Three cable bundles, 2.4 to 3.6 mm thick, and a 4 mm air hose rise through the hollow shaft of a robot arm's turntable, and rub on it as the arm turns 135° each way. Line that passage so that they last. From the shaft's lower end, its 18 mm bore runs up 48 mm and ends there with a 1 mm chamfer. An aluminium block with a 24 mm bore, which turns with the shaft, carries on from there to 56 mm. Above it the cables bend away to all sides; below, the hose and one bundle come in from one side, and the other two bundles from the opposite side. The liner turns with the shaft, indoors and dry, and 100 are needed a year.

Cables wear on edges, so the liner covers every metal edge in the passage: both ends of the shaft and the top of the block. It runs from 1 mm below the shaft to 1 mm above the block, 58 mm in all.

The wall is only 1.05 mm in the shaft, which leaves a 15.4 mm bore. The four lines fill about a fifth of that, so they can twist without binding. Above the shaft the outside steps out to 23.5 mm. The step rests on the shaft's end and sets the height.

In that wider part the bore opens like a trumpet, with a 12 mm radius, to about 22 mm. The cables bend over a curve there instead of a corner. The lower rim is rounded by 1 mm.

PA12 slides well against cable jackets. The piece is sintered, then vapour-smoothed, as tumbling hardly reaches the inside of the bore, where the cables rub.

The outside is 17.5 mm in the shaft, which leaves 0.25 mm of play all round, as there is above it. Play of 0.1 mm would be too little: sintering holds a diameter only to about 0.3 mm either way, so a 17.8 mm tube can come out at 18.1 mm and not enter the shaft. At 17.5 mm, even the largest piece has 0.1 mm all round for adhesive. The smallest has 0.4 mm, which epoxy fills.

The part in CadQuery (millimetres):

```python
"""Cable sleeve. Lines the turntable's shaft (J1), so that cables and hose slide on rounded nylon.

Z is measured up from the floor under the robot; the shaft's lower end is at z = 165.
"""

import cadquery as cq

DECK = 150
BASE_PLATE = 3
J1_BEARINGS = (DECK + 21, DECK + 32)
J1_FLANGE = (DECK + 50, DECK + 56)
J1_BORE = 18
J1_PILOT = 24
J1_THREAD = (J1_BEARINGS[0] - 6, J1_BEARINGS[0] + 0.5)
FOOT_Z = J1_FLANGE[1] + BASE_PLATE
FOOT_HIGH = 12


def spun(points):
    """Revolves a profile of (radius, z) about Z."""
    return cq.Workplane("XZ").placeSketch(outline(points)).revolve(360, (0, 0, 0), (0, 1, 0))


def outline(points):
    """A polygon; a point's third number is the radius of its corner."""
    corners = [p[:2] for p in points]
    s = cq.Sketch().polygon([*corners, corners[0]])
    for p in points:
        if len(p) > 2:
            s = s.reset().vertices(cq.selectors.NearestToPointSelector((p[0], p[1], 0))).fillet(p[2])
    return s.reset()


# Of the 0.25 of play all round, sintering may take 0.15; the rest is for adhesive
bore, outside, mouth = J1_BORE / 2 - 1.3, J1_BORE / 2 - 0.25, J1_PILOT / 2 - 0.25
low, seat, top = J1_THREAD[0] - 1, FOOT_Z + 4, FOOT_Z + FOOT_HIGH + 1

result = spun([(bore, low, 1), (outside, low), (outside, seat), (mouth, seat), (mouth, top), (bore + 3.4, top, 1), (bore, top - 4.2, 12)])
```
